- Hinges a small hydraulic cylinder in a fork on a robot arm.
- The fork is 32 mm wide overall with a 16 mm gap, so each ear is 8 mm thick. Its holes are 12 mm.
- In the gap sits the cylinder's eye, 15 mm wide, with a dry composite bush of 12 mm bore.
- Greatest force: 18.5 kN, pushing, at the relief valve's setting. The eye swings slowly through a small angle and the load reverses.
- The pin must come out with simple tools, from one side if need be.
- Salt spray, no lubrication.
- Quantity: six a year.

Bending decides the steel, not shear. Half the force acts over 8.25 mm, from the middle of an ear to the middle of half the eye. That is 76 N m, or about 450 MPa in a 12 mm pin. Shear is only 82 MPa. Mild steel would yield, so I use 42CrMo4, quenched and tempered to about 900 MPa yield.

The shank measures 11.96 mm over its chrome, so it slides into fork and bush by hand. The steel is ground to 11.92 mm first, which leaves room for 0.02 mm of chrome all round. Chrome gives the dry bush a hard, smooth partner that resists salt.

One end has an 18 mm head, 4 mm thick. The other has a groove for a standard 12 mm circlip, 11.5 mm in diameter. The groove starts 32.8 mm from the head, which leaves 0.8 mm of end play on the fork. Circlip pliers are enough to free the pin. A chamfered tip finds the holes.

The part in CadQuery (millimetres):

```python
"""Small clevis pin."""

import cadquery as cq

LEAD_IN = 0.5
PIN_PLAY, PIN_END_PLAY = 0.04, 0.8  # off the pin, and between head and circlip

SMALL_CLEVIS = {"pin": 12, "width": 32}
CIRCLIP = {20: (19, 1.2), 16: (15.2, 1), 12: (11.5, 1)}  # DIN 471: groove, thickness


def clevis_pin(pin, width):
    """Headed, with a circlip groove beyond the fork; z = 0 under the head."""
    groove, thick = CIRCLIP[pin]
    head, r, grip = pin / 2 + 3, (pin - PIN_PLAY) / 2, width + PIN_END_PLAY
    return (
        cq.Workplane("XZ")
        .polyline([
            (0, -grip - 4.5),
            (r - 1, -grip - 4.5),
            (r, -grip - 3.5),
            (r, -grip - thick - 0.1),
            (groove / 2, -grip - thick - 0.1),
            (groove / 2, -grip),
            (r, -grip),
            (r, 0),
            (head, 0),
            (head, 3.5),
            (head - LEAD_IN, 4),
            (0, 4),
        ])
        .close()
        .revolve(360, (0, 0, 0), (0, 1, 0))
    )


result = clevis_pin(**SMALL_CLEVIS)
```
